This is the outer surface of a drone's left outer wing panel, 890 mm long. Ribs give its inside shape: chord 315 mm at the inner end and 255 mm at the outer, about 60 and 49 mm deep, with straight lines between. Rigid foam, 4 to 5 mm thick, is bonded behind most of it. An aileron 680 mm long starts 160 mm from the inner end, hinged 62 mm ahead of the trailing edge. A servo hatch of 82 × 78 mm lies in the underside, its middle 95 mm ahead of the hinge and 50 mm outboard of the aileron's start. A latch on top takes two 2.9 mm screws, 9 mm apart, 25 mm from the inner end. Lift reaches 320 N at 3 g. It lives in full sun; 100 are needed a year.

The ribs are joined by straight lines and have the same slope at both ends of each, so nothing twists and a flat sheet can wrap them without stretching. I laser-cut ASA, which stands sunlight, and bend it hot over a form. One piece runs from the lower trailing edge round the nose to the upper one, so no seam faces the wind. Both edges stop 0.6 mm short of the sharp trailing edge, and adhesive closes it.

With foam behind it the skin can be 0.5 mm thick, about 0.28 kg before the openings; every further half millimetre would add as much again. The aileron's bay is cut through both faces, 681 mm long, for half a millimetre of play at each end. The servo opening is 83 × 79 mm, also half a millimetre clear all round. Two 3.3 mm holes pass the latch's screws.

CAD program (CadQuery, mm):

```python
"""Left panel skin, drawn as the right one and mirrored at the end.

x runs aft, y to the right from the drone's middle, z up from the inside of the lower skin. The left panel's inner end is at y = -630.3.
"""

import math
import cadquery as cq

GLUE = 0.1  # bond line
CLEAR = {2.2: 2.5, 2.9: 3.3, 3: 3.4, 4: 4.5, 5: 5.5, 6: 6.6}  # clearance holes
WING_SKIN, EDGE_CUT = 0.5, 0.6  # the sheets end so far short of a sharp trailing edge, where adhesive closes them
WING_FOIL = [(10.8, 0, 84), (-5.9, 6.6, 15), (5.4, 16, 40), (14.6, 18.9, 106), (29.8, 19.5, 224), (54, 15.8, 406)]
JOINT_Y, JOINT_GAP = 630, 0.3
CENTRE = ((-JOINT_Y, -145, 315), (JOINT_Y, -145, 315))
PANEL = ((JOINT_Y + JOINT_GAP, -145, 315), (1520, -118, 255))
WING_LATCH, WING_LATCH_X = (31, 24, 18, 0.5, 0), -10  # housing, keeper, width, half gap, radius of the back
LATCH_END = 6
AILERON = (790, 680, 10.2, 4.5)  # start, length, inside radius of the nose, cove
AILERON_LINK = (85, 70)
SERVO_HATCH = (82, 78, 1.6)
SERVO_HATCH_Y = 50
END_PLAY = 0.5
STANDARD_SERVO = (40.4, 20, 36.7, 10.1)


def rounded_path(sketch, points, radii):
    """Lines through the points, with an arc at each inner corner."""
    for a, p, b, r in zip(points, points[1:], points[2:], radii):
        u, v = (p - a).normalized(), (b - p).normalized()
        reach = r * math.tan(u.getAngle(v) / 2)
        start, end = p - u * reach, p + v * reach
        sketch = sketch.lineTo(start.x, start.y).tangentArcPoint(end, relative=False)
    return sketch.lineTo(points[-1].x, points[-1].y)


def station(panel, y):
    share = (y - panel[0][0]) / (panel[1][0] - panel[0][0])
    return tuple(a + (b - a) * share for a, b in zip(*panel))


def mould_line(foil, at, grow=0.0, cut=EDGE_CUT):
    """Corners and radii from the lower trailing edge round the nose to the upper one, grown outward from the skin's inside."""
    _, nose, chord = at
    corners = [cq.Vector(nose + u * chord / 100, v * chord / 100) for u, v, _ in foil]
    edge = cq.Vector(nose + chord, 0)
    points = [edge + (corners[0] - edge).normalized() * cut, *corners, edge + (corners[-1] - edge).normalized() * cut]
    normals = [cq.Vector(0, 0, 1).cross((b - a).normalized()) for a, b in zip(points, points[1:])]
    pairs = zip([normals[0], *normals], [*normals, normals[-1]])
    return [p + (a + b) * (grow / (1 + a.dot(b))) for p, (a, b) in zip(points, pairs)], [r + grow for *_, r in foil]


def skin_section(foil, at, outside):
    outer, outer_radii = mould_line(foil, at, outside)
    inner, inner_radii = mould_line(foil, at)
    sketch = cq.Workplane("XZ", origin=(0, at[0], 0)).moveTo(outer[0].x, outer[0].y)
    sketch = rounded_path(sketch, outer, outer_radii).lineTo(inner[-1].x, inner[-1].y)
    return rounded_path(sketch, inner[::-1], inner_radii[::-1]).close().val()


def crown(foil, at, x, skin=WING_SKIN):
    """Height of the outer skin over x."""
    points, radii = mould_line(foil, at, skin)
    sketch = cq.Workplane("XZ", origin=(0, at[0], 0)).moveTo(points[0].x, points[0].y)
    body = rounded_path(sketch, points, radii).close().extrude(1, both=True)
    line = cq.Edge.makeLine(cq.Vector(x, at[0], 0.5), cq.Vector(x, at[0], 100))
    return max(v.Z for v in line.intersect(body.val()).Vertices())


def hinge_frame(foil, panel, surface):
    """The hinge axis as y from the surface's inner end, with x aft along the middle of the trailing wedge; and that wedge's half angle."""
    lower, upper = (cq.Vector(u - 100, 0, v) for u, v, _ in (foil[0], foil[-1]))
    start, end = (cq.Vector(nose + chord, y, 0) for y, nose, chord in (station(panel, surface[0]), panel[1]))
    along = (end - start).normalized()
    lower, upper = ((way - along * way.dot(along)).normalized() for way in (lower, upper))
    half, ahead = lower.getAngle(upper) / 2, (lower + upper).normalized()
    origin = start + ahead * (surface[2] / math.sin(half))
    return cq.Plane(origin=origin, xDir=ahead * -1, normal=along.cross(ahead)), math.degrees(half)


AILERON_HINGE, AILERON_WEDGE = hinge_frame(WING_FOIL, PANEL, AILERON)


def wing_latch_place():
    """Across the joint at the right panel's inner end: x inboard, z out of the skin."""
    fore, mid, aft = (crown(WING_FOIL, CENTRE[0], WING_LATCH_X + dx) for dx in (-5, 0, 5))
    return cq.Plane(origin=(WING_LATCH_X, JOINT_Y + JOINT_GAP / 2, mid + 0.05), xDir=(0, -1, 0), normal=(fore - aft, 0, 10))


def make_right_panel_skin():
    skin = cq.Workplane(obj=cq.Solid.makeLoft([skin_section(WING_FOIL, at, WING_SKIN) for at in PANEL], True))

    cove = (
        cq.Workplane(AILERON_HINGE)
        .center(-AILERON[3], -END_PLAY)
        .box(120, AILERON[1] + 2 * END_PLAY, 80, centered=(False, False, True))
    )

    hatch = cq.Sketch().rect(SERVO_HATCH[0] + 1, SERVO_HATCH[1] + 1).vertices().fillet(5.5)
    servo_bay = (
        cq.Workplane(AILERON_HINGE)
        .transformed(rotate=(0, -AILERON_WEDGE, 0))
        .transformed(offset=(-AILERON_LINK[0] + STANDARD_SERVO[3] - STANDARD_SERVO[0] / 2, SERVO_HATCH_Y, GLUE - AILERON[2]))
        .placeSketch(hatch)
        .extrude(3, both=True)
    )

    # the two screws of the latch housing
    latch_holes = (
        cq.Workplane(wing_latch_place())
        .pushPoints([(LATCH_END - WING_LATCH[0], way * WING_LATCH[2] / 4) for way in (-1, 1)])
        .circle(CLEAR[2.9] / 2)
        .extrude(5, both=True)
    )
    return skin.cut(cove).cut(servo_bay).cut(latch_holes)


part = make_right_panel_skin()

result = part.mirror("XZ")
```
